The circuit board that reads a robot's six motor angles rides on the tail of its turning column, in oil mist and spray. It needs a housing that can be opened for repair.

Positions are from the centre of the column's cable hole.

- Column: upright flat seat 128 mm across, with a 44 mm hole for seven leads, and four M6 threads on a 96 mm circle, at 45° to the axes.
- Grommet: rubber, round all seven leads. It sits in a 44 mm hole in the housing's floor, in line with the column's.
- Board: 120 × 104 × 1.6 mm, its centre 83 mm straight below. It stands on four 15 mm posts with M3 studs, 110 × 94 mm apart, and needs 20 mm free above it.
- Lid: a flat 3 mm sheet, sealed by a square foam strip of 3 mm.
- The leads must reach the board without passing under it.
- 200 a year.

At 200 a year a casting tool isn't worth having, so the box is milled from a block of 6061 in two set-ups. It has no seams, so only the lid and the holes need sealing. The M3 threads for the posts go right through the floor, and their studs need thread sealant. The M6 fixing screws pass through clearance holes, where oil can creep in from the joint with the column, so they need sealant under their heads.

Outside it measures 210 × 136 × 48 mm, with 6 mm walls and an 8 mm floor. The pocket is 40 mm deep, which leaves 23 mm above the board. The cable hole lies 55 mm off the box's centre, so the board starts just beside it and the leads come up in the open. Two of the four fixing screws end up under the board, so the box goes on before the board does.

The pocket's corners have a radius of 26 mm. That suits a large cutter and leaves solid metal for the four M4 lid screws, outside the seal. The strip lies in a rebate 2 mm deep, so the lid squeezes it by a third.

The model, in CadQuery:

```python
"""Resolver box. The origin is the middle of its back, which lies on the column; x points down, z away from the column, and the cable hole is at x = -55."""

import cadquery as cq

PITCH = {3: 0.5, 4: 0.7, 5: 0.8, 6: 1, 8: 1.25, 10: 1.5, 12: 1.75, 16: 2, 20: 2.5, 24: 3}
CLEAR = {3: 3.4, 4: 4.5, 5: 5.5, 6: 6.6, 8: 9, 10: 11, 12: 13.5, 16: 17.5, 20: 22, 24: 25}
RDC_BOX = (210, 136, 48)
RDC_WALL = 6
RDC_FLOOR = 8
RDC_SHIFT = 55
RDC_HOLE = 44
GASKET, GASKET_SEAT, RDC_CORNER = 3, 2, 26  # square foam strip, and the depth of its rebate
BOARD_X = 28
BOARD_SCREWS = (110, 94)


def rounded(length, width, height, radius, z=0):
    return (
        cq.Workplane("XY", origin=(0, 0, z))
        .box(length, width, height, centered=(True, True, False))
        .edges("|Z")
        .fillet(radius)
    )


def rdc_room(depth, grow=0.0):
    length, width = (side - 2 * (RDC_WALL - grow) for side in RDC_BOX[:2])
    return rounded(length, width, depth, RDC_CORNER + grow, RDC_BOX[2] - depth)


def on_z(z, x=0):
    return cq.Workplane("XY", origin=(x, 0, z))


result = (
    rounded(*RDC_BOX, 8)
    .cut(rdc_room(RDC_BOX[2] - RDC_FLOOR))
    .cut(rdc_room(GASKET_SEAT, GASKET + 0.3))
    # cable hole and the screws round it
    .copyWorkplane(on_z(RDC_FLOOR, -RDC_SHIFT))
    .hole(RDC_HOLE)
    .copyWorkplane(on_z(RDC_FLOOR, -RDC_SHIFT))
    .polarArray(48, 45, 360, 4)
    .hole(CLEAR[6])
    # M3 threads for the board
    .copyWorkplane(on_z(RDC_FLOOR, BOARD_X))
    .rarray(*BOARD_SCREWS, 2, 2)
    .hole(3)
    # M4 threads for the lid, with their tap drill
    .copyWorkplane(on_z(RDC_BOX[2]))
    .rarray(RDC_BOX[0] - 14, RDC_BOX[1] - 14, 2, 2)
    .hole(4 - PITCH[4], 11 + 2.5 * PITCH[4])
    .copyWorkplane(on_z(RDC_BOX[2]))
    .rarray(RDC_BOX[0] - 14, RDC_BOX[1] - 14, 2, 2)
    .hole(4, 11)
)
```
